On the journal of a ball screw, a lock nut has to clamp the bearing's inner rings from 11 mm away, and a grease seal must run on whatever fills that distance.

- Journal: 15 mm.
- Front neighbour: bearing inner ring, 26 mm across its face. Rear neighbour: the lock nut's tab washer, 11 mm behind.
- Rotary seal for a 22 mm shaft; its lip touches 4.5 mm behind the inner ring. The seal is already in place when this part is pushed in from behind.
- 1,000 rpm, both directions.
- Load: 8 kN of thrust along the axis, besides the nut's clamping force.
- Greased, with workshop dust outside the seal.
- One per actuator, 300 a year.

A rubber lip with dust on it wears a groove in soft steel, so I harden C45 and grind it. At 1,000 rpm the lip runs at π × 0.022 × 1,000 / 60 = 1.15 m/s.

The neighbours set bore, outside and length. What remains is how the sleeve gets past the seal. Its front end tapers from 22 to 20.8 mm over the last 2 mm, so it opens the lip instead of folding it. The lip then rests 2.5 mm behind the taper, on the full cylinder.

The taper makes the front face the smaller one. With 0.5 mm chamfers in the bore it still has 139 mm², so 8 kN puts 58 MPa on it, and hardened C45 has plenty left for the nut's clamping force. The bore chamfers also help the sleeve onto the journal.

CAD program (CadQuery, mm):

```python
"""Spacer. z = 0 is its rear face, on the tab washer; z runs forward to the bearing's inner ring."""

import cadquery as cq

EDGE = 0.5
JOURNAL_D = 15
SPACER_D = 22
SPACER_L = 11

spacer = (
    cq.Workplane("XZ")
    .polyline([
        (SPACER_D / 2, 0),
        (SPACER_D / 2, SPACER_L - 2),
        ((SPACER_D - 1.2) / 2, SPACER_L),
        (JOURNAL_D / 2, SPACER_L),
        (JOURNAL_D / 2, 0),
    ])
    .close()
    .revolve(360, (0, 0), (0, 1))
)
spacer = spacer.faces("<Z").edges("%CIRCLE").chamfer(EDGE)
spacer = spacer.faces(">Z").edges(cq.selectors.RadiusNthSelector(0)).chamfer(EDGE)

result = spacer
```
